On a welding positioner this part joins the gearhead to the fixture's faceplate and turns with them. About one axis, the gearhead offers a round output face of 250 mm, made 249.96, with eight M16 threads on 200 mm and, midway between two of them, a 12 mm dowel at 100 mm radius; the faceplate, 810 mm across, has a 240 mm bore and eight 18 mm holes on 756 mm, the first 22.5° from the dowel, and a copper slip ring, 456 mm outside and 340 mm inside with eight M6 screws on 356 mm, hangs on the gearhead's side. 500 kg of work, 0.3 m in front, and the fixture bend it with 1.6 kN m, and the drive peaks at 11 kN m; an 8 mm gauge pin passes at 260 mm radius, 112.5° anticlockwise from the dowel as seen from the faceplate, to set zero, and 150 are made a year.

A disc of 19.05 mm plate does the whole job, centred on both neighbours by shallow steps. Underneath, a 2 mm recess fits over the gearhead's output. On top, a 2 mm pilot enters the faceplate's bore. They have 0.19 and 0.15 mm of play on the diameter.

Most of the bending gathers round the gearhead's edge, where recess and pilot leave 15.05 mm of plate. Counting this plate alone, 6 × 1.6 × 10⁶ / (π × 125 × 15.05²) gives 108 MPa. S355 leaves a factor of three for jolts and many turns.

The gearhead's screws sit inside the pilot, where the faceplate's bore leaves room for their heads. The eight outer threads are M16 right through 17 mm, so the fixture comes off from the front.

The disc is laser-cut, then milled on both sides so that the recess and the top seat are parallel. The slip ring's M6 threads are blind, 10 mm deep, and don't break into the front face. A 60 mm hole is left in the middle.

The model, in build123d:

```python
"""Turntable."""

import math
from collections import namedtuple
from build123d import *

STOCK = 3  # cuts start twice this far above their face
PILOT_H = 2
WELDMENT_FIT = 0.15  # a pilot's play on the positioner's large milled plates
LEAD_IN, EDGE_BREAK = 0.5, 0.5
PITCH = {3: 0.5, 4: 0.7, 5: 0.8, 6: 1, 8: 1.25, 10: 1.5, 12: 1.75, 16: 2, 20: 2.5}
CLEAR = {3: 3.4, 4: 4.5, 5: 5.5, 6: 6.6, 8: 9, 10: 11, 12: 13.5, 16: 18, 20: 22}  # ISO 273, medium, except M16, for which it gives 17.5
Reducer = namedtuple("Reducer", "flange pilot length gap flange_at seat out case_circle case_n case_m out_circle out_n out_m bore pin")
RV500N = Reducer(325, 280, 150, 5, 45, 75, 250, 304, 16, 12, 200, 8, 16, 58, 12)
THICK = 19.05
DISC_D, DISC_CIRCLE = 810, 756
RIM_T = THICK - PILOT_H
TABLE_PILOT = 240


def face(way, x=0, y=0, z=0):
    """A work plane at a point, whose normal points out of the piece. Its u and v run along x, y on a z face, x, z on a y face and y, z on an x face; v is reversed on "-z" and "+y", u on "-x"."""
    normal, u = {"+z": ((0, 0, 1), (1, 0, 0)), "-z": ((0, 0, -1), (1, 0, 0)), "-y": ((0, -1, 0), (1, 0, 0)), "+y": ((0, 1, 0), (1, 0, 0)), "+x": ((1, 0, 0), (0, 1, 0)), "-x": ((-1, 0, 0), (0, -1, 0))}[way]
    return Plane((x, y, z), u, normal)


def polar(r, angle):
    return r * math.cos(math.radians(angle)), r * math.sin(math.radians(angle))


def ring(d, count, first=0):
    return [polar(d / 2, first + 360 * k / count) for k in range(count)]


def spun(profile, plane=Plane.XY):
    """A body of revolution about the plane's normal, from (radius, height) corners."""
    return Solid.revolve(Face(Wire.make_polygon([(r, 0, z) for r, z in profile])), 360, Axis.Z).moved(plane.location)


def rod(d, z0, z1, plane=Plane.XY, at=(0, 0)):
    return Solid.make_cylinder(d / 2, abs(z1 - z0), Plane(plane.from_local_coords((*at, min(z0, z1))), plane.x_dir, plane.z_dir))


def outline(points):
    """A face on XY through corners (u, v) or (u, v, radius)."""
    with BuildSketch() as sketch:
        Polygon(*[p[:2] for p in points], align=None)
        for p in points:
            if len(p) > 2 and p[2]:
                fillet(sketch.vertices().sort_by_distance((p[0], p[1], 0))[0], p[2])
    shape = sketch.face()
    return shape if shape.normal_at().Z > 0 else -shape


def cut(solids):
    add(solids, mode=Mode.SUBTRACT)


def bored(plane, steps, over=2 * STOCK):
    """A stepped bore from (diameter, depth) rows; a third word, "fit", gives that step a lead-in."""
    profile, top = [(0, over)], 0
    for d, depth, *fit in steps:
        r = d / 2
        profile += [(r + LEAD_IN, -top if top else over), *([] if top else [(r + LEAD_IN, 0)]), (r, -top - LEAD_IN)] if fit else [(r, -top if top else over)]
        profile.append((r, -depth))
        top = depth
    cut(spun(profile + [(0, -top)], plane))


def spigot(plane, d, height, around, chamfered=True):
    """Mills a pilot that stands on the plane, and the shoulder round it."""
    top = height + 2 * STOCK
    edge = [(d / 2 - LEAD_IN, top), (d / 2 - LEAD_IN, height), (d / 2, height - LEAD_IN)] if chamfered else [(d / 2, top)]
    cut(spun([(d / 2, 0), (around / 2, 0), (around / 2, top), *edge], plane))


def drilled(plane, points, d, depth, over=0):
    """Through holes; depth is the wall that they pass."""
    cut([rod(d, over, -depth, plane, p) for p in points])


def reamed(plane, points, d, depth):
    cut([rod(d, 0, -depth, plane, p) for p in points])


def tapped(plane, points, m, depth, through=False):
    """Threads at their major diameter; a blind one has two pitches of tap drill under it."""
    core, end = round(m - PITCH[m] + 0.01, 1) / 2, -depth - 2 * PITCH[m]
    profile = [(0, 0), (m / 2, 0), (m / 2, -depth)] + ([(0, -depth)] if through else [(core, -depth), (core, end), (0, end - 0.6 * core)])
    cut([spun(profile, plane.shift_origin(plane.from_local_coords((*p, 0)))) for p in points])


def broken(plane):
    """Breaks the outer edge of the plate's face that lies in the plane."""
    top = max((f for f in faces().filter_by(plane) if plane.contains(f.center(), 1e-3)), key=lambda f: f.area)
    chamfer(top.outer_wire().edges(), EDGE_BREAK)


def flat_face(shape):
    """A face on XY, from corners, a diameter or a face."""
    return shape if isinstance(shape, Face) else outline(shape) if isinstance(shape, list) else Face(Wire.make_circle(shape / 2))


def plate(points, thickness):
    """A flat blank on XY."""
    with BuildSketch() as sketch:
        add(flat_face(points))
    extrude(sketch.sketch, thickness, dir=(0, 0, 1))


def window(points, at=(0, 0)):
    """An opening through a flat blank."""
    cut(Solid.extrude(flat_face(points), (0, 0, 61)).moved(Pos(*at, -1)))


def out_holes(unit):
    return ring(unit.out_circle, unit.out_n, 180 / unit.out_n)


def out_pin(unit, way=1):
    """The dowel between two of the output's screws."""
    return [(way * unit.out_circle / 2, 0)]


SLIP_RING_SCREWS = ring(356, 8)
TABLE_ZERO = polar(260, 112.5)
POSITIONER_PIN = 8

with BuildPart() as table:
    plate(DISC_D, THICK)
    window(60)
    rim, hub = face("+z", z=RIM_T), face("+z", z=THICK)
    bored(face("-z"), [(RV500N.out + WELDMENT_FIT, PILOT_H, "fit")])
    spigot(rim, TABLE_PILOT - WELDMENT_FIT, PILOT_H, DISC_D + 4)
    broken(rim)
    broken(face("-z"))
    drilled(hub, out_holes(RV500N), CLEAR[16], THICK)
    reamed(hub, out_pin(RV500N), RV500N.pin, THICK)
    tapped(rim, ring(DISC_CIRCLE, 8, 22.5), 16, RIM_T, through=True)
    reamed(rim, [TABLE_ZERO], POSITIONER_PIN, RIM_T)
    tapped(face("-z"), SLIP_RING_SCREWS, 6, 10)

result = table.part
```
